This shaft carries a wood crusher's rotor at 1,941 rpm, with 140 N m and peaks of 308 N m, and holds its knives 0.6 mm from fixed anvils. In mm from the hub's front face toward the pulley, the hub (bore 65 H7, key 18 x 11 x 70) runs from 0 to 110, with a 78 bore recess in front of it from -16 to 0; two bearings, 50 bore and 27 wide, the front one fixed endwise, have their inner sides at -111.5 and 357; seal lips for 60 run near -102 and 346, and one for 45 near 408; the pulley (bore 40, key 12 x 8 x 80) runs from 435 to 539. The belts pull with 3.5 kN at 498, a knot can load the rotor with 8 kN near 0, all these parts must come off for service in a dusty shed, and 300 shafts are needed a year.

The knife gap depends on where the hub sits relative to the front bearing. Both therefore locate on this one piece: the hub against a collar of 76 mm, the bearing against a shoulder 111.5 mm in front of the collar's face.

Behind the collar the diameters fall from 65 to 60, 50, 45 and 40 mm. Hub, rear bearing and pulley go on from the rear in turn, and none is forced over another's seat. Lock nuts on one M65 x 2 and two M50 x 1.5 threads hold hub and bearings. The shaft ends 2 mm short of the pulley's face, so that an end washer clamps the pulley.

Bending is worst in the 47 mm thread groove beside the rear bearing, 117 mm from the belts' middle: 3,500 N x 117 mm / 9,900 mm³ = 41 MPa. Quenched and tempered C45 carries that.

It is turned from bar, then the keyways are milled and the seats ground: 50.015 mm for tight bearings, 64.98 and 39.98 mm for the sliding hub and pulley. The tracks of the seal lips, 60 and 45 mm, are induction-hardened to 55 HRC and plunge-ground to Ra 0.2 to 0.8 µm, because the lips run at up to 6.1 m/s in dust and would wear grooves into tempered C45.

The seats are ground between centres. At the pulley end a plain M16 hole would offer the grinder's centre only the sharp edge of its thread, so its mouth is countersunk at 60° to 23 mm. That leaves 30 mm of full thread for the end washer's screw.

CAD program (FreeCAD, mm):

```python
"""Shaft, along z toward the pulley. The hub's front face, which is 0 in the brief, lies at z = -122."""

import math
import FreeCAD as App
import Part
from FreeCAD import Vector

EDGE = 1  # chamfer on turned edges
LEAD_IN, LEAD_IN_L = 0.7, 2  # where a seal or a bearing enters
COARSE = {4: 0.7, 5: 0.8, 6: 1, 8: 1.25, 10: 1.5, 12: 1.75, 16: 2}  # ISO 261 pitches
DISC_Y = -122
HUB_L = 110
BEARING_BORE = 50
BEARING_W = 27
HOUSING_Y = 275
SEAT_DEPTH = 41.5
BEARING_FLOAT = 1.5
FRONT_SHOULDER_Y, REAR_SHOULDER_Y = SEAT_DEPTH - HOUSING_Y, HOUSING_Y - SEAT_DEPTH + BEARING_FLOAT
SHAFT_D, COLLAR_D, COLLAR_L, COLLAR_ROOT_R = 60, 76, 24, 4
HUB_SEAT_D, TAIL_D, PULLEY_SEAT_D = 65, 45, 40
UNDERCUT_R, UNDERCUT_DEPTH, UNDERCUT_FLAT, UNDERCUT_W = 0.8, 0.3, 1.4, 2.5  # DIN 509 E
KM10, KM13 = (50, 70, 11, 6, 2.5), (65, 85, 12, 7, 3)  # DIN 981 lock nuts: thread, outside, width, width and depth of the slots
MB10, MB13 = (50, 74, 1.25, 6), (65, 92, 1.5, 8)  # DIN 5406 tab washers: bore, outside, thickness, width of the inner tab
TAB_H = 2.5
JOURNAL_D, SEAT_PLAY = BEARING_BORE + 0.015, 0.02  # m5 under the bearings, g6 under hub and pulley
FRONT_THREAD_Y, HUB_THREAD_Y, REAR_THREAD_Y = FRONT_SHOULDER_Y - BEARING_W, DISC_Y + HUB_L, REAR_SHOULDER_Y + BEARING_W
THREAD_L, HUB_THREAD_L, RELIEF, END_THREAD, CENTRE_D, END_CENTRE_D = 14, 16, 3, (16, 36), 8.5, 23  # both centres are 60 degree cones; the second is the mouth of the end thread
SHAFT_Y0 = FRONT_THREAD_Y - THREAD_L
NUT_THREADS = [(KM10[0], 1.5, SHAFT_Y0, FRONT_THREAD_Y), (KM10[0], 1.5, REAR_THREAD_Y + THREAD_L, REAR_THREAD_Y), (KM13[0], 2, HUB_THREAD_Y + HUB_THREAD_L, HUB_THREAD_Y)]  # diameter, pitch, start, end
TAB_SLOT_IN, TAB_PLAY = 5, 0.5  # a tab's slot runs so far under the seat, and ends with the thread
HUB_KEY = (18, 11, 70, 7, 4.4)
PULLEY_KEY = (12, 8, 80, 5, 3.3)
MOTOR_Y = 313
BELTS = 4
GROOVE_PITCH = 19
GROOVE_EDGE = 12.5
PULLEY_Y = 335
PULLEY_W = (BELTS - 1) * GROOVE_PITCH + 2 * GROOVE_EDGE
SHAFT_Y1 = PULLEY_Y + PULLEY_W - 2  # short of the pulley's face, so that the end washer clamps
PULLEY_KEY_Y = (MOTOR_Y + SHAFT_Y1) / 2


def ring(bore, outside, length, z):
    return Part.makeCylinder(outside / 2, length, Vector(0, 0, z)).cut(Part.makeCylinder(bore / 2, length, Vector(0, 0, z)))


def turned(outline):
    """A round body from its half section: radius, z and, where a corner is rounded."""
    points = [Vector(corner[0], 0, corner[1]) for corner in outline]
    edges = []
    last = points[0]
    for i in range(1, len(points)):
        point = points[i]
        if len(outline[i]) > 2:
            # the rounded corners are all square
            radius = outline[i][2]
            back = (points[i - 1] - point).normalize() * radius
            ahead = (points[i + 1] - point).normalize() * radius
            middle = point + (back + ahead) * (1 - math.sqrt(0.5))
            edges.append(Part.LineSegment(last, point + back).toShape())
            edges.append(Part.Arc(point + back, middle, point + ahead).toShape())
            last = point + ahead
        else:
            edges.append(Part.LineSegment(last, point).toShape())
            last = point
    edges.append(Part.LineSegment(last, points[0]).toShape())
    return Part.Face(Part.Wire(edges)).revolve(Vector(0, 0, 0), Vector(0, 0, 1), 360)


def core_hole(d, length):
    """Diameter and depth of the drilled hole under a blind thread."""
    return round(d - COARSE[d], 1), length + 3 * COARSE[d]


def tapped_hole(d, length, z):
    core, depth = core_hole(d, length)
    down = Vector(0, 0, -1)
    thread = Part.makeCylinder(d / 2, length, Vector(0, 0, z), down)
    return thread.fuse(Part.makeCylinder(core / 2, depth, Vector(0, 0, z), down))


def slot(d, y, length, width, depth):
    """A round-ended slot along the shaft, as deep as it stands out over the diameter."""
    x, r, h = d / 2 - depth, width / 2, (length - width) / 2
    outline = Part.Wire([
        Part.LineSegment(Vector(x, r, y - h), Vector(x, r, y + h)).toShape(),
        Part.Arc(Vector(x, r, y + h), Vector(x, 0, y + h + r), Vector(x, -r, y + h)).toShape(),
        Part.LineSegment(Vector(x, -r, y + h), Vector(x, -r, y - h)).toShape(),
        Part.Arc(Vector(x, -r, y - h), Vector(x, 0, y - h - r), Vector(x, r, y - h)).toShape(),
    ])
    return Part.Face(outline).extrude(Vector(2 * depth, 0, 0))


def shaft_halves():
    """The outline from the front end up to the collar, and that from the rear end."""
    square, edge, thread_start, seal_lead = [(0, 0)], [(EDGE, 0), (0, EDGE)], [(RELIEF / 2, 0), (0, RELIEF / 2)], [(LEAD_IN, 0), (0, LEAD_IN_L)]
    relieved, undercut = [(0, RELIEF)], [(0, UNDERCUT_W), (UNDERCUT_DEPTH, UNDERCUT_FLAT), (UNDERCUT_DEPTH, 0, UNDERCUT_R)]

    def step(d, start, end, lead, root):
        way = math.copysign(1, end - start)
        return [*[(d / 2 - deep, start + way * along) for deep, along in lead], *[(d / 2 - deep, end - way * along, *radius) for deep, along, *radius in root]]

    front = [
        *step(KM10[0], SHAFT_Y0, FRONT_THREAD_Y, thread_start, square),
        *step(JOURNAL_D, FRONT_THREAD_Y, FRONT_SHOULDER_Y, relieved, undercut),
        *step(SHAFT_D, FRONT_SHOULDER_Y, DISC_Y - COLLAR_L, seal_lead, [(0, 0, COLLAR_ROOT_R)]),
        *step(COLLAR_D, DISC_Y - COLLAR_L, DISC_Y, edge, []),
    ]
    rear = [
        *step(PULLEY_SEAT_D - SEAT_PLAY, SHAFT_Y1, MOTOR_Y, edge, undercut),
        *step(TAIL_D, MOTOR_Y, REAR_THREAD_Y + THREAD_L, seal_lead, undercut),
        *step(KM10[0], REAR_THREAD_Y + THREAD_L, REAR_THREAD_Y, thread_start, square),
        *step(JOURNAL_D, REAR_THREAD_Y, REAR_SHOULDER_Y, relieved, undercut),
        *step(SHAFT_D, REAR_SHOULDER_Y, HUB_THREAD_Y + HUB_THREAD_L, seal_lead, [(0, 0, UNDERCUT_R)]),
        *step(KM13[0], HUB_THREAD_Y + HUB_THREAD_L, HUB_THREAD_Y, thread_start, square),
        *step(HUB_SEAT_D - SEAT_PLAY, HUB_THREAD_Y, DISC_Y, relieved, undercut),
        *step(COLLAR_D, DISC_Y, DISC_Y - COLLAR_L, edge, []),
    ]
    return front, rear


def shaft_slots():
    """Diameter, middle, length, width and depth of the two keyways and of the slots for the washers' tabs."""
    keyways = [(d, y, key[2], key[0], key[3]) for d, y, key in ((HUB_SEAT_D, DISC_Y + HUB_L / 2, HUB_KEY), (PULLEY_SEAT_D, PULLEY_KEY_Y, PULLEY_KEY))]
    tabs = []
    for (d, _, start, end), washer in zip(NUT_THREADS, (MB10, MB10, MB13)):
        width, way = washer[3] + TAB_PLAY, math.copysign(1, start - end)
        first, last = end - way * TAB_SLOT_IN, start + way * width / 2
        tabs.append((d, (first + last) / 2, abs(last - first), width, TAB_H + TAB_PLAY))
    return keyways + tabs


front, rear = shaft_halves()
shaft = turned([(0, SHAFT_Y0 + CENTRE_D / 2 / math.tan(math.radians(30))), (CENTRE_D / 2, SHAFT_Y0), *front, *rear[::-1], (END_CENTRE_D / 2, SHAFT_Y1), (0, SHAFT_Y1 - END_CENTRE_D / 2 / math.tan(math.radians(30)))])
for d, _, start, end in NUT_THREADS:
    shaft = shaft.cut(ring(d - RELIEF, d + RELIEF, RELIEF, end if end > start else end - RELIEF))
for d, y, length, width, depth in shaft_slots():
    shaft = shaft.cut(slot(d, y, length, width, depth))
shaft = shaft.cut(tapped_hole(*END_THREAD, SHAFT_Y1))

result = shaft.removeSplitter()
Part.show(result)
```
